Robot soldering irons are changed often, so the 15 mm round barrel lies in a split seat, and this is the removable half. The fixed half is 34 mm wide, ends 0.5 mm short of the barrel's axis, and has M3 threads 12.5 mm to either side of that axis, at mid-height of the seat. In a crash the barrel may be pushed lengthwise with 180 N; the surroundings are warm, with flux fumes, and the yearly need is 300.

The clamp has to hold 180 N by friction. With two contact sides and a friction of 0.15, the screws must press with 180 / (2 x 0.15) = 600 N, or 300 N each. About 0.2 N·m on an M3 gives that.

I mill it from 6061-T6 plate and anodise it: a block 34 wide, 10 high and 10.5 deep with half a 15 mm bore. It also stops 0.5 mm short of the axis, so the halves stand 1 mm apart and the screws squeeze the barrel, not each other.

The thinnest wall, behind the barrel, is 3.5 mm. With the pressure spread over the barrel's width, bending there is 300 x (12.5 − 3.75) / (10 x 3.5² / 6) = 129 MPa, about half the alloy's yield. The screw heads are sunk 3 mm, which leaves 7.5 mm of metal under them.

The model, in build123d:

```python
"""Iron clamp."""

from build123d import *

IRON_D = 15
HOLDER_Y = 11
IRON_CLAMP_H = 10
IRON_CLAMP_X = 12.5
CLEAR = {3: 3.4, 4: 4.5, 5: 5.5, 6: 6.6, 8: 9}
WAY = {"+x": (1, 0, 0), "-x": (-1, 0, 0), "+y": (0, 1, 0), "-y": (0, -1, 0), "+z": (0, 0, 1), "-z": (0, 0, -1)}
CUT, BOTH = Mode.SUBTRACT, (-1, 1)


def on(way, level, points, frame=Location()):
    """Places on a face that looks along way; the points give the two other coordinates in x, y, z order."""
    k = "xyz".index(way[1])
    across = (0, 1, 0) if k == 0 else (1, 0, 0)
    return [frame * Location(Plane((*p[:k], level, *p[k:]), x_dir=across, z_dir=WAY[way])) for p in points]


def grid(dx, dy, x=0, y=0):
    """The corners of a dx by dy pattern about x, y; a pair if one size is 0."""
    return sorted({(x + i * dx / 2, y + j * dy / 2) for i in BOTH for j in BOTH})


def hole(places, d, depth):
    with Locations(*places):
        Cylinder(d / 2, depth, align=(Align.CENTER, Align.CENTER, Align.MAX), mode=CUT)


def counterbored(places, size, through, seat):
    hole(places, CLEAR[size], through)
    hole(places, {3: 6.2, 4: 7.8, 5: 9.5}[size], through - seat)


def pane(x0, x1, y0, y1, radius=0, mode=Mode.ADD):
    with Locations(((x0 + x1) / 2, (y0 + y1) / 2)):
        if radius:
            RectangleRounded(x1 - x0, y1 - y0, radius, mode=mode)
        else:
            Rectangle(x1 - x0, y1 - y0, mode=mode)


def barrel_seat():
    """Half of the split housing; the halves stand 1 apart on the barrel."""
    pane(-17, 17, 0.5, HOLDER_Y)
    Circle(IRON_D / 2, mode=CUT)


with BuildPart() as clamp:
    with BuildSketch():
        barrel_seat()
    extrude(amount=IRON_CLAMP_H / 2, both=True)
    counterbored(on("+y", HOLDER_Y, grid(2 * IRON_CLAMP_X, 0)), 3, HOLDER_Y, 8)

result = clamp.part
```
